Gear pins of 2.97 mm, hardened and ground, need bearings at three places in a servo's glass-filled nylon case. Each sits in a blind 6 mm seat, 3.5 mm deep, and the face of the neighbouring gear must run against it and not against the plastic. The worst place carries about 240 N at stall, with slow turning, grease and long idle spells. That makes 90,000 a year, all pressed in by hand tools.

At 90,000 a year a small plain sleeve is a natural sintered part: the press gives it bore, flutes and lead-ins in one stroke, and oil in the pores helps after idle spells. Bronze also suits a hardened pin.

The bore is 3 mm, a running play of 0.03. With about 3 mm of pin inside, 240 N gives 240 / (3 x 3) = 27 MPa, acceptable at slow speed. The length of 3.6 mm leaves 0.1 standing out of the seat as a thrust face for the gear.

Outside it measures 6.08 mm, a press of 0.08. Twelve shallow flutes let the plastic creep in and key the bush against turning. Both ends are alike, so it can't be fitted the wrong way up. The lead-ins end in small flats, because a punch with a feather edge would chip.

The part in FreeCAD (millimetres):

```python
"""Bush. Its lead-ins end in small flats, so that the punches have no feather edge."""

import FreeCAD as App
import Part
from FreeCAD import Vector

EDGE_BREAK = 0.15
BORE_D = 3
BUSH_SEAT_D = 6
BUSH_PRESS = 0.08
BUSH_L = 3.6
BUSH_FLUTES, FLUTE_D = 12, 0.6


def section(*points):
    """Half the section of a round piece, from (diameter, z) corners."""
    corners = [Vector(d / 2, 0, z) for d, z in points]
    return Part.Face(Part.makePolygon(corners + corners[:1]))


def disc(radius, center=Vector(0, 0, 0)):
    return Part.Face(Part.Wire(Part.makeCircle(radius, center)))


def bush_plan():
    """The flutes key the bush in its plastic seat."""
    flute = disc(FLUTE_D / 2, Vector(BUSH_SEAT_D / 2 + FLUTE_D / 4, 0, 0))
    flutes = [flute.rotated(Vector(0, 0, 0), Vector(0, 0, 1), i * 360 / BUSH_FLUTES) for i in range(BUSH_FLUTES)]
    return disc((BUSH_SEAT_D + BUSH_PRESS) / 2).cut(flutes)


d, flat = BUSH_SEAT_D + BUSH_PRESS, 2 * EDGE_BREAK
end = [(BORE_D, EDGE_BREAK), (BORE_D + flat, EDGE_BREAK), (BORE_D + 2 * flat, 0), (d - 3 * flat, 0), (d - 2 * flat, EDGE_BREAK), (d + flat, EDGE_BREAK)]
bush = section(*end, *[(d, BUSH_L - z) for d, z in reversed(end)]).revolve(Vector(0, 0, 0), Vector(0, 0, 1), 360)
bush = bush.common(bush_plan().extrude(Vector(0, 0, BUSH_L)))

result = bush
Part.show(result)
```
